All switchgear of a floor-standing machine goes on one upright panel, fitted out on the bench and then put in through a side opening 675 mm wide.

Datum: the panel's middle, x right, y up. Four brackets with M6 threads wait at (±285, ±290). These are screwed on with M4:
- three device rails at y 170, -20 and -190, each at x -200, 0 and 200
- three wire ducts at y 270, 70 and -115, at x ±180
- two upright ducts at (±250, ±180)
- an earth bar at (-210, -255) and (-50, -255)
- two cable bars at y -298, at x ±8 and ±214

Devices and wiring weigh about 8 kg. Behind the panel is a vacuum chamber, 50 mm away, so no one can hold a nut there once it is in. Devices must be replaceable in place. The panel must be earthed. Dry air up to 50 °C; 60 a year.

Devices have to come off with the panel in place, so every fixing is a thread in the plate itself. That sets the thickness: 4 mm gives an M4 screw nearly six turns, where 2 mm would give under three. At that thickness the sheet needs no folded edges to carry 8 kg.

The plate is 600 x 620 mm. It passes the opening, and its edges lie 15 to 20 mm outside the bracket screws' centres and 12 mm below the cable bars' row. The four bracket holes are 7 mm for M6, to take up some error in the welded frame. Corners are rounded to 6 mm for the hands that carry it.

5052 sheet weighs 4 kg here, a third of steel, so one person can lift the loaded panel. It needs no paint, and the bare metal gives rails and earth bar a direct contact.

The outline and bracket holes are laser cut. The 25 M4 holes are drilled and tapped afterwards, since a laser-cut edge is hard on small taps.

CAD program (FreeCAD, mm):

```python
"""Electrical plate."""

import FreeCAD as App
import Part
from FreeCAD import Vector

PANEL_W = 600
PANEL_T = 4
PANEL_SCREW_X = 285
ELECTRIC_H = 620
PANEL_SCREW_IN = 20
DIN_YS = (170, -20, -190)
DIN_SCREW_XS = (-200, 0, 200)
DUCT_YS = (270, 70, -115)
DUCT_X = 250
DUCT_SCREW = 180
EARTH_BAR_X = -130
EARTH_BAR_Y = -255
EARTH_BAR_SCREW = 80
CABLE_BAR_X = 111
CABLE_BAR_Y = -298
CABLE_BAR_SCREW = 103


def bore(shape, d, start, end, *places):
    return shape.cut([Part.makeCylinder(d / 2, end - start, Vector(x, y, start)) for x, y in places])


def grid(du, dv, nu=2, nv=2, middle=(0, 0)):
    return [(middle[0] + (i - (nu - 1) / 2) * du, middle[1] + (j - (nv - 1) / 2) * dv) for i in range(nu) for j in range(nv)]


def panel_screws(height):
    return grid(2 * PANEL_SCREW_X, height - 2 * PANEL_SCREW_IN)


DIN_SCREWS = [(x, y) for y in DIN_YS for x in DIN_SCREW_XS]
DUCT_SCREWS = [(s * DUCT_SCREW, y) for y in DUCT_YS for s in (-1, 1)] + grid(2 * DUCT_X, 2 * DUCT_SCREW)
EARTH_BAR_SCREWS = grid(2 * EARTH_BAR_SCREW, 0, 2, 1, (EARTH_BAR_X, EARTH_BAR_Y))
CABLE_BAR_SCREWS = [p for s in (-1, 1) for p in grid(2 * CABLE_BAR_SCREW, 0, 2, 1, (s * CABLE_BAR_X, CABLE_BAR_Y))]


def mounting_plate(height):
    panel = Part.makeBox(PANEL_W, height, PANEL_T, Vector(-PANEL_W / 2, -height / 2, -PANEL_T))
    corners = [e for e in panel.Edges if e.BoundBox.ZLength > PANEL_T / 2]
    panel = panel.makeFillet(6, corners)
    return bore(panel, 7, -PANEL_T, 0, *panel_screws(height))


plate = mounting_plate(ELECTRIC_H)
plate = bore(plate, 4, -PANEL_T, 0, *DIN_SCREWS, *DUCT_SCREWS, *EARTH_BAR_SCREWS, *CABLE_BAR_SCREWS)

result = plate
Part.show(result)
```
